This deck carries everything on a palletizing gripper, and every kilogram of it comes off the payload. Positions are from its centre. An adapter 200 mm across sits on top, with six M12 screws on a 160 mm circle and an 80 mm bore. Two heads hang at x ±145, y 187, each on three M8 screws on a 208 mm circle, and each with a container of 65 kg. Side plates stand at y ±395, with M6 screws at x ±80 and ±240. They bear hook shafts at x ±365, whose hooks, at the deck's height, swing to within x ±295. A valve terminal at (−180, −275), a sensor post at (−250, −198), a cable guard on top and a lock near each end use M6 screws. Six hose clamps have M8 studs: four below, at (−194, −20), (−100, −70), (110, −110) and (272, 130), and two on top, at (270, 60) and (−270, −60). The valve terminal's bus cable and air hose come down outside the adapter and pass through the deck at (−15, −286) and (−55, −250). Hard stops double the load. The hall is wet. We need 300 a year.

Weight rules here, so I take aluminium 6061-T6 and leave out what carries nothing. The plate is 580 by 790 mm, which clears the swinging hooks by 5 mm at each end.

The heads load it most. Both containers and the heads, about 150 kg, weigh 2.9 kN in a hard stop and act 87 mm outside the adapter. If only 300 mm of the width helps, a 15 mm plate sees 2,900 × 87 / (300 × 15² / 6) = 22 MPa. Stress would allow less, but the side plates screw into the edge, and an M6 thread needs metal on both sides.

Three windows lie away from the heads, where the load is small. The one from x −100 to 10 also lets the valve terminal's cable and hose through. They save about 3 kg and leave the deck at 15 kg. Their corners have 25 mm radii.

The outline is laser cut. Small and fitting holes are drilled in a jig and the fittings' threads go right through. The edges get a 0.5 mm chamfer, for the hands that reach in.

CAD program (FreeCAD, mm):

```python
"""Gripper deck."""

import math

import FreeCAD as App
import Part
from FreeCAD import Vector

PLATE_BREAK = 0.5
PITCH = {3: 0.5, 4: 0.7, 5: 0.8, 6: 1, 8: 1.25, 10: 1.5, 12: 1.75, 16: 2, 20: 2.5, 24: 3}
CLEAR = {3: 3.4, 4: 4.5, 5: 5.5, 6: 6.6, 8: 9, 10: 11, 12: 13.5, 16: 17.5, 20: 22}
FLANGE_PCD = 160
DECK_T, DECK_X, DECK_Y = 15, 290, 395
HOOK_YS = (200, -100)
SIDE_SCREWS = (-240, -80, 80, 240)
HEADS = ((145, 187), (-145, 187))
POST_R = 104
GUARD_R = 290
GUARD_POSTS = (58, 135, 212)


def polar(radius, angle, z=0):
    return Vector(radius * math.cos(math.radians(angle)), radius * math.sin(math.radians(angle)), z)


def bolt_circle(pcd, count, start=0):
    return [polar(pcd / 2, start + 360 * k / count) for k in range(count)]


def oblong(x0, x1, y0, y1, r):
    """A block as thick as the deck, with rounded upright edges."""
    block = Part.makeBox(x1 - x0, y1 - y0, DECK_T, Vector(x0, y0, 0))
    return block.makeFillet(r, [e for e in block.Edges if e.BoundBox.ZLength > DECK_T / 2])


def drilled(points, d):
    """Plain holes through the deck."""
    return [Part.makeCylinder(d / 2, DECK_T + 2, Vector(p.x, p.y, -1)) for p in points]


def tapped_through(points, d):
    """Threaded holes through the deck, countersunk where the taps leave."""
    cutters = []
    for p in points:
        burr = Part.makeCone(d / 2 + PLATE_BREAK, d / 2, PLATE_BREAK, Vector(p.x, p.y, 0))
        hole = Part.makeCylinder(d / 2, DECK_T + 1 - PLATE_BREAK, Vector(p.x, p.y, PLATE_BREAK))
        cutters.append(hole.fuse(burr))
    return cutters


def tapped(at, way, d, depth):
    """A threaded hole, drilled three pitches deeper than it is tapped."""
    core, floor = (d - PITCH[d]) / 2, depth + 3 * PITCH[d]
    thread = Part.makeCylinder(d / 2, depth, at, way)
    drill = Part.makeCylinder(core, floor - depth, at + way * depth, way)
    tip = Part.makeCone(core, 0, core * math.tan(math.radians(20)), at + way * floor, way)
    return thread.fuse(drill).fuse(tip)


def deburred(blank):
    """A plate whose cut edges are broken on both sides."""
    return blank.makeChamfer(PLATE_BREAK, [e for e in blank.Edges if e.BoundBox.ZLength < 0.01])


GUARD_POST_WIDTH, GUARD_POST_HOLES = 36, (30, 48)
GUARD_POST_REACH = math.sqrt(GUARD_R**2 - (GUARD_POST_WIDTH / 2) ** 2)
SENSOR_POST_PLACE, SENSOR_POST_HOLES = Vector(-250, -198, 0), ((32, -12), (32, 12))
VALVE_PLACE, VALVE_SCREWS = Vector(-180, -275, 0), (-66, 66)
DECK_CLAMPS = [Vector(x, y, 0) for x, y in ((-194, -20), (-100, -70), (110, -110), (272, 130))]
LOCK_SCREWS = [(x, y) for x in (-58, -14) for y in (-26, 26)]
LOCK_CLAMPS = [Vector(side * 270, side * 60, 0) for side in (-1, 1)]
POST_POINTS = [Vector(*head, 0) + polar(POST_R, 30 + 120 * k) for head in HEADS for k in range(3)]


def deck_blank():
    windows = [oblong(40, 215, -350, -130, 25), oblong(-100, 10, -350, -130, 25), oblong(140, 250, -90, 40, 25)]
    bore = Part.makeCylinder(80 / 2, DECK_T + 2, Vector(0, 0, -1))
    return oblong(-DECK_X, DECK_X, -DECK_Y, DECK_Y, 5).cut(windows + [bore])


def deck_cuts():
    points = [polar(GUARD_POST_REACH - along, angle) for angle in GUARD_POSTS for along in GUARD_POST_HOLES]
    points += [SENSOR_POST_PLACE + Vector(along, side, 0) for along, side in SENSOR_POST_HOLES]
    points += [VALVE_PLACE + Vector(x, 0, 0) for x in VALVE_SCREWS]
    points += [Vector(side * (DECK_X + x), side * (y - HOOK_YS[0]), 0) for side in (-1, 1) for x, y in LOCK_SCREWS]
    return [
        # flange screws
        *drilled(bolt_circle(FLANGE_PCD, 6, 30), CLEAR[12]),
        # head screws
        *drilled(POST_POINTS, CLEAR[8]),
        # fittings
        *tapped_through(points, 6),
        # hose clamps
        *tapped_through(DECK_CLAMPS + LOCK_CLAMPS, 8),
        # side plate screws
        *[tapped(Vector(x, side * DECK_Y, DECK_T / 2), Vector(0, -side, 0), 6, 16) for side in (1, -1) for x in SIDE_SCREWS],
    ]


blank = deburred(deck_blank())
result = blank.cut(deck_cuts())
Part.show(result)
```
